Between the front and rear frames of a chiller's cabinet, a shelf must hold up the foam block that surrounds the bath, with its top face 280 mm above the bench and at most 456 N spread over it. The frames' facing sides lie 2.7 and 442 mm forward of the cabinet's rear face, the rear frame is 235 mm wide inside its flanges, and a condenser shroud below reaches up to 248 mm. From the same rear face and the centreline, two pipes with 28 mm lagging come up to the foam at 230 mm, +11 and -85 mm, a cable passes in a grommet for a 14 mm hole at 34, -68 mm, a fan lead is tied to the -y edge at 245 mm, and an M4 screw enters through the rear frame on the centreline, 267 mm up; we build 2,500 a year.

I treat the shelf as a beam between the two frames: 456 N x 439 mm / 8 = 25 N·m. A flat 1.5 mm sheet 230 mm wide would reach about 290 N/mm², enough to bend mild steel for good. With all four edges folded down by 22 mm, the stress falls to about 70 N/mm², and that is where the lead's tie holes weaken one flange.

So it is a shallow pan of 1.5 mm DC01, laser cut, bent, spot welded through its end flanges and powder coated with the frame. The flanges point down, which leaves a flat top for the foam and stays 10 mm above the shroud.

Its width of 230 mm leaves 2.5 mm on each side inside the rear frame. The pipe holes are 30 mm, 1 mm clear of the lagging all round. The rear flange has a 5.4 mm hole for an M4 clinch nut, as the sheet alone would hold two turns of thread.

The model, in OpenSCAD:

```openscad
// Shelf.

$fn = 96;

DEPTH = 445;
SKIN_T = 1.2;
SHEET_T = 1.5;
FLANGE = 22;
FRAME_X = DEPTH - 1.5;
SHELF_W = 230;
SHELF_Z = 280;
CABLE_AT = [34, -68];
SHELF_TIE = [245, 266];
REAR_SCREWS = [[0, 204], [0, 267]];
M3_CLEAR = 3.4;
CLINCH_4 = [5.4, 7.9, 2]; // shank, body, height
CABLE_GROMMET = [14, 10, 2];
LEG_Y = 11;
EVAPORATOR_LEG_X = 230;
SUCTION_Y = -85;
// where the lines leave the foam; their lagging
COLD_ENDS = [for (y = [LEG_Y, SUCTION_Y]) [EVAPORATOR_LEG_X, y]];
SLEEVE = [28, 10];

rear = SKIN_T + SHEET_T;
front = FRAME_X - SHEET_T;

module hole(d, reach = 2) {
    cylinder(d = d, h = 2 * reach, center = true);
}

// Upright rectangle on the x axis with its two lower corners rounded.
module trough(span, depth, r) {
    hull() {
        for (s = [-1, 1])
            translate([s * (span - r), r])
                circle(r);
        translate([-span, depth - 1])
            square([2 * span, 1]);
    }
}

// Sheet bent up at both ends; the inside radius is one thickness.
module folded(span, depth, t, length) {
    linear_extrude(length, center = true)
        difference() {
            trough(span, depth, 2 * t);
            translate([0, t])
                trough(span - t, depth, t);
        }
}

// Folded sheet whose flanges run on past the corner reliefs, up to the gap.
module flanged(span, run, gap, depth, t) {
    relief = 2 * t + 0.5;
    folded(span, depth, t, 2 * (run - relief));
    linear_extrude(2 * (run - gap), center = true)
        for (s = [-1, 1])
            translate([s * (span - t / 2), (depth + relief) / 2])
                square([t, depth - relief], center = true);
}

// Sheet on the plane with four flanges, relieved and closed at the corners.
module pan(length, width, depth, t) {
    rotate([90, 0, 0])
        flanged(length / 2, width / 2, t + 0.2, depth, t);
    rotate([90, 0, 90])
        flanged(width / 2, length / 2, 0, depth, t);
}

difference() {
    translate([(rear + front) / 2, 0, SHELF_Z])
        rotate([180, 0, 0])
            pan(front - rear, SHELF_W, FLANGE, SHEET_T);

    for (p = COLD_ENDS)
        translate([p[0], p[1], SHELF_Z])
            hole(SLEEVE[0] + 2);

    translate([CABLE_AT[0], CABLE_AT[1], SHELF_Z])
        hole(CABLE_GROMMET[0]);

    translate([rear, REAR_SCREWS[1][0], REAR_SCREWS[1][1]])
        rotate([90, 0, 90])
            hole(CLINCH_4[0]);

    for (s = [-1, 1])
        translate([SHELF_TIE[0], -SHELF_W / 2, SHELF_TIE[1] + s * 3.5])
            rotate([90, 0, 0])
                hole(M3_CLEAR);
}
```
